Two ring-shaped flanges of a robot arm meet at a toothed seam, and a pair of your parts must draw them together. One design should serve as both halves of the pair.

Measured from the arm's axis and the seam plane, the joined flanges have a neck of 44 mm radius and a rim of 47.3 mm radius. Their backs slope at 30° to the seam plane: 4.5 mm from it at the neck, 2.6 mm at the rim. Shoulders stand 6.5 mm to each side of the seam. A rubber band closes the gap flush with the 58 mm outer radius and needs at least 1 mm of depth.

Torque and tilt of 150 Nm each try to part the seam with 12.4 kN in all. Technicians open it with a hex key, from the side only. Five seams an arm make 40,000 pieces a year.

A V-groove turns radial squeeze into axial pull, and screws lying along the tangent can be reached from the side. Each half has a screw seat at one end and an M4 thread at the other, so two identical halves close with two screws.

At 4 Nm a screw pulls about 5 kN. Round the ring that gives 2π × 5 / (2 × tan 38.5°) = 20 kN along the axis at friction 0.15. Rubbing round the ring will take some of it, so this needs a test. The slopes must be greased: dry, at a friction of 0.3 or more, they would give 15 kN at most, before that rubbing.

The groove clears the neck by 0.4 mm and the rim by 0.35 mm, so only the slopes touch. A gap of 2.5 mm between the halves leaves travel for tightening. The part is 12 mm wide between the shoulders, and its 56.8 mm radius leaves 1.2 mm for the band.

The screw head presses about 220 MPa on its seat, too near the yield of 6061, so I use 7075-T6. It is turned as a ring, split, milled for the screw head, drilled, tapped and anodised.

CAD program (CadQuery, mm):

```python
"""Large clamp half."""

import math
import cadquery as cq

PITCH = {2.5: 0.45, 3: 0.5, 4: 0.7, 5: 0.8, 6: 1, 8: 1.25}
CLEAR = {2.5: 2.9, 3: 3.4, 4: 4.5, 5: 5.5, 6: 6.6, 8: 8.5}
COUNTERBORE = {2.5: 4.8, 3: 5.8, 4: 7.5, 5: 9, 6: 10.5}
FLANK = math.tan(math.radians(30))  # of face teeth and V-flanges
CLAMP_GAP = 2.5  # between the halves


class Size:
    """A joint module. Its axis is z, the output looks to -z and the side port to +x. Sizes across are radii."""

    def __init__(self, neck, tip, lip, clamp, clamp_width, clamp_screw, clamp_screw_length, clamp_circle, clamp_seat):
        self.neck, self.tip, self.lip = neck, tip, lip
        self.clamp, self.clamp_width = clamp, clamp_width
        self.clamp_screw, self.clamp_screw_length = clamp_screw, clamp_screw_length
        self.clamp_circle, self.clamp_seat = clamp_circle, clamp_seat


LARGE = Size(
    neck=44, tip=47.3, lip=4.5,
    clamp=56.8, clamp_width=12, clamp_screw=4, clamp_screw_length=20, clamp_circle=51.6, clamp_seat=9)  # 4 Nm


def drill_depth(d, depth):
    return depth + 2 * PITCH[d]


def tapped(d, depth, plane):
    """A blind thread below the plane, with its core hole."""
    core = cq.Workplane(plane).circle((d - PITCH[d]) / 2).extrude(-drill_depth(d, depth))
    return cq.Workplane(plane).circle(d / 2).extrude(-depth).union(core)


def lip_at(j, radius):
    """Half the thickness of a pair of V-flanges."""
    return j.lip - (radius - j.neck) * FLANK


def clamp_section(j):
    inner, root, half = j.neck + 0.4, j.tip + 0.35, j.clamp_width / 2
    return [(inner, -half), (j.clamp, -half), (j.clamp, half), (inner, half),
            (inner, lip_at(j, inner)), (root, lip_at(j, root)), (root, -lip_at(j, root)), (inner, -lip_at(j, inner))]


def clamp_thread(j):
    return j.clamp_screw_length - j.clamp_seat


def clamp_head_slot(j, width):
    return cq.Workplane("XZ", origin=(j.clamp_circle + 4, j.clamp_seat, 0)).slot2D(8 + width, width)


def make_clamp_half(j):
    """One end takes the head of a screw, the other the thread of the opposite half's screw"""
    half = cq.Workplane("XZ").polyline(clamp_section(j)).close().revolve(180, (0, 0, 0), (0, 1, 0))
    gap = cq.Workplane("XY").box(3 * j.clamp, CLAMP_GAP, 2 * j.clamp_width)
    clearance = (
        cq.Workplane("XZ", origin=(j.clamp_circle, j.clamp_seat, 0))
        .circle(CLEAR[j.clamp_screw] / 2)
        .extrude(j.clamp_seat)
    )
    head = clamp_head_slot(j, COUNTERBORE[j.clamp_screw]).extrude(-j.clamp)
    thread = tapped(j.clamp_screw, clamp_thread(j), cq.Plane.named("XZ", (-j.clamp_circle, CLAMP_GAP / 2, 0)))
    return half.cut(gap).cut(clearance).cut(head).cut(thread)


result = make_clamp_half(LARGE)
```
